An upright single-start worm drives two bronze sectors, cut as 40-tooth wheels of module 0.8 with axes 24 mm to either side, and must hold them without power at a tooth friction as low as 0.085. With the sector axes' height as zero, the sectors reach it from −7.2 to +7.2 mm in their mid-plane, with tooth gaps 1.10 mm wide at the pitch line; bearings of 6 mm bore sit at −17 to −11 and +12.5 to +18.5; a carrier with a 6 mm bore and two flats 5.1 mm apart fills −29.5 to −17, its M5 nut seating at −25.5; and a 3 mm hexagon key must turn the worm from above. It carries 1.4 N m and 712 N of thrust either way, passes down a 19 mm bore, runs in grease, and 300 are needed a year.

The wheels' pitch radius is 16 mm, which leaves 8 mm for the worm. With a lead of 2.51 mm the lead angle is 2.9°. It locks above a friction of 0.047, well below the 0.085 given.

The thread slides under load on bronze, so the steel is 16MnCr5, case-hardened and polished there. The worm is turned between chuck and tailstock centre, and the journals are ground to 5.992 mm so that they slide into the bearings.

The threaded part is 15 mm long, just more than the sectors reach in their mid-plane. Its 17.6 mm tip diameter clears the 19 mm bore. The thread is 1.06 mm thick at the pitch line, which leaves 0.04 mm of play.

Collars of 8.5 mm take the thrust to the bearings. Two flats 5.06 mm apart carry the torque, at under 60 MPa in torsion, and an M5 thread below takes the nut. The upper end has a hexagon socket 3.5 mm deep.

The model, in build123d:

```python
"""Worm."""

from math import pi, radians, tan
from build123d import *

LEAD_IN = 0.4  # chamfer at bores, spigots and shaft ends
PITCH = {2.5: 0.45, 3: 0.5, 4: 0.7, 5: 0.8, 6: 1}  # ISO coarse threads
JOURNAL_PLAY = 0.008
PIVOT_X, PIVOT_Z = 24, 111  # a sector's axis; seats, foot, step, neck and top are given from 111 mm below it
PIN_PLAY = 0.03
MODULE = 0.8
TEETH = 40
PRESSURE_ANGLE = 20
TOOTH_GAIN = 0.2  # the bronze teeth are this much thicker, the steel thread thinner
WHEEL_R = MODULE * TEETH / 2
WORM_R, WORM_LEAD, WORM_L = PIVOT_X - WHEEL_R, pi * MODULE, 15
WORM_ROOT_W = WORM_LEAD / 2 + TOOTH_GAIN - 2.5 * MODULE * tan(radians(PRESSURE_ANGLE))
WORM_BEARING = (6, 17, 6)  # 706 angular contact: bore, outside, width
WORM_JOURNAL_D = WORM_BEARING[0] - JOURNAL_PLAY
LOWER_SEAT, UPPER_SEAT, COLLAR_D = 94, 129.5, 8.5
WORM_FOOT, WORM_STEP, WORM_TOP = 82, 94.3, 130
FOOT_THREAD, FOOT_AF, FOOT_NECK_D, FOOT_NECK_Z, FOOT_NECK_H = 5, 5.1, 3.8, 85.9, 1.6  # two flats drive the worm, and a nut clamps carrier and bearing to its collar
SOCKET_AF, SOCKET_H, SOCKET_DRILL_H = 3, 3.5, 4.5  # for release by hand
FLAT_PLAY = 0.04  # across milled flats in a broached hole
DOWN = (Align.CENTER, Align.CENTER, Align.MAX)


def half_section(*points):
    """The outline of a turned piece, from (diameter, z) corners."""
    with BuildSketch(Plane.XZ) as outline:
        with BuildLine():
            Polyline(*[(d / 2, z) for d, z in points], close=True)
        make_face()
    return outline.sketch


def socket_outline(z):
    with BuildSketch(Plane.XY.offset(z)) as socket:
        RegularPolygon((SOCKET_AF + PIN_PLAY) / 2, 6, major_radius=False)  # for a hexagon key, ISO 2936
    return socket.sketch


def worm_profile(stock=0):
    """(diameter, z) from the foot up, z from the mesh; stock is left on the journals for grinding."""
    journal, tip, c, pitch = WORM_JOURNAL_D + stock, 2 * (WORM_R + MODULE), LEAD_IN, PITCH[FOOT_THREAD]
    foot, step, top = WORM_FOOT - PIVOT_Z, FOOT_NECK_Z + FOOT_NECK_H - PIVOT_Z, WORM_TOP - PIVOT_Z
    low, high = LOWER_SEAT + WORM_BEARING[2] - PIVOT_Z, UPPER_SEAT - WORM_BEARING[2] - PIVOT_Z
    end, root = WORM_L / 2, 2 * WORM_R - 3 * MODULE
    cone = end + (root - COLLAR_D) / 2
    return [(FOOT_THREAD - pitch, foot), (FOOT_THREAD, foot + pitch / 2), (FOOT_THREAD, step), (journal - 2 * c, step),
            (journal, step + c), (journal, low), (COLLAR_D, low), (COLLAR_D, -cone), (root, -end), (tip, 1 - end),
            (tip, end - 1), (root, end), (COLLAR_D, cone), (COLLAR_D, high), (journal, high), (journal, top - c), (journal - 2 * c, top)]


root, out = WORM_R - 1.25 * MODULE, WORM_R + 1.25 * MODULE
mouth = WORM_LEAD + 2 * TOOTH_GAIN - WORM_ROOT_W
with BuildPart() as turn:  # one turn of the groove
    with BuildLine():
        Helix(WORM_LEAD, WORM_LEAD, WORM_R)
    with BuildSketch(Plane.XZ):
        Polygon((root, -WORM_ROOT_W / 2), (out, -mouth / 2), (out, mouth / 2), (root, WORM_ROOT_W / 2), align=None)
    sweep(is_frenet=True)
with BuildPart() as worm:
    revolve(half_section((0, WORM_FOOT - PIVOT_Z), *worm_profile(), (0, WORM_TOP - PIVOT_Z)), Axis.Z)
    for k in range(-4, 4):
        add(Pos(0, 0, k * WORM_LEAD) * turn.part, mode=Mode.SUBTRACT)
    with BuildSketch(Plane.XY.offset(FOOT_NECK_Z - PIVOT_Z)):  # thread relief
        Circle(FOOT_THREAD)
        Circle(FOOT_NECK_D / 2, mode=Mode.SUBTRACT)
    extrude(amount=FOOT_NECK_H, mode=Mode.SUBTRACT)
    with Locations([(0, s * (FOOT_AF - FLAT_PLAY + COLLAR_D) / 2, WORM_STEP - PIVOT_Z) for s in (-1, 1)]):
        Box(COLLAR_D, COLLAR_D, WORM_STEP - WORM_FOOT, align=DOWN, mode=Mode.SUBTRACT)
    extrude(socket_outline(WORM_TOP - PIVOT_Z), -SOCKET_H, mode=Mode.SUBTRACT)
    with Locations((0, 0, WORM_TOP - PIVOT_Z)):
        Hole(SOCKET_AF / 2, SOCKET_DRILL_H)

result = worm.part
```
